A carcass of up to 600 kg hangs from this piece, and the butcher spins it by hand. The piece must turn with it on a fixed M12 socket-head screw. Datum is its top face, 3 mm under a plastic case.

- The screw comes in from below. Its head, 18 mm across and 12 high, has its bearing face 15 mm from the datum.
- Under the head goes a flanged bush: 14 mm outside, 12 long overall, flange 20 × 1.
- The hook is 16 mm plate with an eye of 11 mm radius, on a pin 9.97 mm in diameter and 29.8 long, 39 mm from the datum.
- DIN 472 10 × 1 circlips retain the pin.

Loads are 5,886 N rated, 7,360 N without set and 19,620 N without parting. It is washed daily. Make 1,500 a year.

The screw has to pass between the cheeks, so its head sets the shape. From the open end a 20.5 mm bore clears head and flange, and stops 14 mm from the top face. That 14 mm floor carries the bush, pressed into a 14 mm hole with a small cone to clear the bend of its flange.

The body is 35 mm stainless 304 bar, 48 mm long. Its slot is 17 mm wide and 29 deep, for the 16 mm hook.

The bore hollows the cheeks, so each bears on only 4.6 mm of pin: 2,943 / (4.65 × 10) = 63 MPa. The 4 mm of steel beyond the pin hole is the tightest place, at 2,943 / (2 × 4 × 4.65) = 79 MPa in shear. That is about 99 MPa at 7,360 N, against some 119 for 304. The parting load needs a test.

Both cheeks are reamed to 10 mm in one set-up and grooved for the circlips.

The model, in FreeCAD:

```python
"""Lower coupling, drawn upside down: z runs from the top face at 0 down to the open end at 48."""

import FreeCAD as App
import Part
from FreeCAD import Vector

COUPLING_D, COUPLING_L, COUPLING_CHAMFER = 35, 48, 0.5
SLOT_L, SLOT_PLAY = 29, 1  # the play takes the tolerance of hot-rolled plate
PIN_D = 10
PIN_FROM_END = 9
CIRCLIP_D, CIRCLIP_GROOVE_W, CIRCLIP_AT = 10.4, 1.1, 15  # groove for DIN 472 10 x 1, from the axis
STUD_IN = 15
HEAD_BORE = 20.5
BUSH_D = 14
BUSH_WALL = 1
MEAT_T = 16
PIN_AT = COUPLING_L - PIN_FROM_END
BUSH_SEAT = STUD_IN - BUSH_WALL


def coupling(plate):
    """A fork with a reamed cross hole, grooved at both ends for the circlips."""
    slot_w = plate + SLOT_PLAY
    slot = Part.makeBox(
        2 * COUPLING_D, slot_w, SLOT_L,
        Vector(-COUPLING_D, -slot_w / 2, COUPLING_L - SLOT_L),
    )
    pin_hole = Part.makeCylinder(
        PIN_D / 2, 2 * COUPLING_D, Vector(0, -COUPLING_D, PIN_AT), Vector(0, 1, 0)
    )
    groove = Part.makeCylinder(
        CIRCLIP_D / 2, CIRCLIP_GROOVE_W, Vector(0, -CIRCLIP_AT, PIN_AT), Vector(0, -1, 0)
    )
    body = Part.makeCylinder(COUPLING_D / 2, COUPLING_L)
    rims = [e for e in body.Edges if isinstance(e.Curve, Part.Circle)]
    body = body.makeChamfer(COUPLING_CHAMFER, rims)
    return (
        body.cut(slot)
        .cut(pin_hole)
        .cut(groove)
        .cut(groove.mirror(Vector(0, 0, 0), Vector(0, 1, 0)))
    )


bore_profile = Part.makePolygon([
    Vector(0, 0, 0),
    Vector(BUSH_D / 2, 0, 0),
    Vector(BUSH_D / 2, 0, BUSH_SEAT - BUSH_WALL),
    Vector(BUSH_D / 2 + BUSH_WALL, 0, BUSH_SEAT),  # clears the bend of the flange
    Vector(HEAD_BORE / 2, 0, BUSH_SEAT),
    Vector(HEAD_BORE / 2, 0, COUPLING_L),
    Vector(0, 0, COUPLING_L),
    Vector(0, 0, 0),
])
bore = Part.Face(bore_profile).revolve(Vector(0, 0, 0), Vector(0, 0, 1), 360)

result = coupling(MEAT_T).cut(bore)
Part.show(result)
```
